This pin carries protective earth from one battery module to the next as they are stacked. It hangs from a plastic roof and enters a slit socket below.

Downward from the roof's face, with the module landed:
- An insulating sleeve with a 6.6 mm hole starts at 4.5 mm.
- The socket's mouth is at 7.5 mm. It narrows from 6.8 to 5.8 mm, and its fingers spring open to 6 mm. The bore is free to 19.5 mm.
- A shroud, 12.8 mm inside at the roof, ends at 19 mm. The pin must stay within it.

Upward, the hole is 10.94 mm for 5 mm, then at least 11.2 mm. Its boss ends at 11.5 mm. There an M5 x 10 screw clamps a 2 mm lug (5.3 mm hole) under a 1.2 mm washer with about 4 kN.

Power contacts touch with 7.2 mm left to travel; earth must touch at least 2 mm sooner. Current flows only in a fault, 4 kA at most. Yearly need: 200,000.

Length sets the contact order. At 18.5 mm the pin overlaps the socket by 11 mm. The tapers of nose and mouth take 1.4 mm of that, so earth touches with 9.6 mm to go, 2.4 mm before power. The tip stays 0.5 mm inside the shroud and 1 mm short of the end of the free bore.

The pin is turned from CuCr1Zr, which conducts well and is hard enough for a thread and repeated mating, and is silver plated. Its 6 mm diameter gives 28 mm². As it is earthed, it can be bare metal to the tip.

A 12 mm head, 2 mm thick, stops against the roof when the socket pushes up. The 11 mm shank is a press fit in the first 5 mm of the hole. It is 12 mm long, so it stands 0.5 mm out of the boss and the lug bears on metal: 4 kN on 63 mm² is 64 MPa. The M5 thread is 8.5 mm deep, and the screw uses 6.8 mm.

The model, in FreeCAD:

```python
"""Earth pin, drawn nose up: z = 0 is the roof's face, and +z points down once the pin is fitted."""

import FreeCAD as App
import Part
from FreeCAD import Vector

pin_d = 6
earth_l = 18.5
head_d = 12
head_l = 2
shank_d = 11
shank_l = 12
thread_l = 8.5
tap_drill = 4.2
tap_drill_l = 12
nose_l = 1


def turned(*profile):
    """Revolves (diameter, z) points about Z."""
    points = [Vector(d / 2, 0, z) for d, z in profile]
    face = Part.Face(Part.makePolygon(points + points[:1]))
    return face.revolve(Vector(0, 0, 0), Vector(0, 0, 1), 360)


def contact_tail(d, run, hole, depth):
    """A contact's shank below its shoulder at z = 0, and the hole for its screw."""
    return [(0, depth - run), (hole, depth - run - 0.3 * hole), (hole, -run), (d - 0.6, -run), (d, 0.3 - run), (d, 0)]


def power_tail():
    tail = contact_tail(shank_d, shank_l, tap_drill, tap_drill_l)
    return [*tail[:2], (tap_drill, thread_l - shank_l), (5, thread_l - shank_l), (5, -shank_l), *tail[3:]]


result = turned(*power_tail(), (head_d, 0), (head_d, head_l), (pin_d, head_l), (pin_d, earth_l - nose_l), (pin_d - 2, earth_l), (0, earth_l))
Part.show(result)
```
